Pressing the belly of a baby's toy robot makes it talk. This piece is what the hand touches, and it passes the press to a rubber dome on the circuit board.

All heights are from the seat inside the chest panel, outward positive.

- Panel: a hole Ø10.4 through the 2.0 mm in front of the seat. Behind the seat a bore of Ø15.3 widens to Ø15.5 at the board.
- Board: at −9.1. It may be loaded on a ring outside Ø12.
- Dome: foot Ø11, cap Ø4.4, top 4.8 above the board when free. It switches when pressed 1.3 and must never be pressed more than 2.
- No rattle at rest.
- An adult's thumb presses with 50 N, which the dome must not carry.
- It must not come out forwards.
- Needed: 60,000 a year, in a bright colour, safe to lick.

Two loads have to part ways here: a few newtons for the dome, and 50 N for something stronger. The piece is a domed cap with a stem in the middle and a skirt round it, moulded in ABS with walls of 1.2 mm.

The stem ends at −4.7, which keeps the dome pressed by 0.4 mm. That takes up the play and pushes the shoulder against its seat. The switch closes after another 0.9 mm. At 1.4 mm the skirt lands on the board, so the dome is never pressed more than 1.8. The skirt's ring has about 50 mm², so 50 N is only 1 MPa.

The Ø10 head stands 3.8 mm proud of the panel and still 2.4 when pressed, easy for a small palm to find. The shoulder is Ø14.8 behind a 10.4 hole, so it stays in. The long skirt, with about 0.5 mm of play in its bore, keeps an off-centre press from jamming it.

The model, in OpenSCAD:

```openscad
// Button. z = 0 is the shoulder that lies against the panel.

$fn = 96;

TORSO_DEPTH = 27;
PANEL_H = 3.2;
PANEL_WALL = 1.6;
GEAR_H = 2.2;
BUTTON_D = 10;
BUTTON_H = 5.8;
BUTTON_WALL = 1.2;
SKIRT_D = 15;
STROKE = 1.4;
KEY_H = 4.8;
KEY_SET = 0.4;
BOARD_TOP = 21.7;
PANEL_TOP = TORSO_DEPTH + PANEL_H;
BUTTON_SEAT = PANEL_TOP + GEAR_H - PANEL_WALL;

r = BUTTON_D / 2;
skirt = SKIRT_D / 2;
low = BOARD_TOP + STROKE - BUTTON_SEAT;
stem_end = BOARD_TOP + KEY_H - KEY_SET - BUTTON_SEAT;
neck = BUTTON_H - 4;

// outer dome, level at its top
rim = [r - 0.05, neck];
top = [0, BUTTON_H];
dome_r = (pow(rim.x, 2) + pow(top.y - rim.y, 2)) / (2 * (top.y - rim.y));

// inner dome, from the wall to the stem
inner_r = 3.9;
inner_rim = [r - BUTTON_WALL - 0.05, neck];
stem_top = [1.2, BUTTON_H - BUTTON_WALL - 0.15];

// centre of the arc that runs counter-clockwise from a to b
function arc_centre(a, b, radius) =
    let (d = b - a, l = norm(d))
    (a + b) / 2 + sqrt(radius * radius - l * l / 4) * [-d.y, d.x] / l;

// points between a and b on the arc around c
function arc(c, a, b, n = 24) =
    let (from = atan2(a.y - c.y, a.x - c.x), to = atan2(b.y - c.y, b.x - c.x))
    [for (i = [1 : n - 1])
        let (t = from + (to - from) * i / n)
        c + norm(a - c) * [cos(t), sin(t)]];

rotate_extrude()
    polygon(concat(
        [rim, [r, 0], [skirt - 0.1, 0], [skirt, low],
         [skirt - BUTTON_WALL + 0.05, low],
         [skirt - BUTTON_WALL - 0.05, -BUTTON_WALL],
         [r - BUTTON_WALL, -BUTTON_WALL], inner_rim],
        arc(arc_centre(inner_rim, stem_top, inner_r), inner_rim, stem_top),
        [stem_top, [1.1, stem_end], [0, stem_end], top],  // stem
        arc([0, BUTTON_H - dome_r], top, rim)
    ));
```
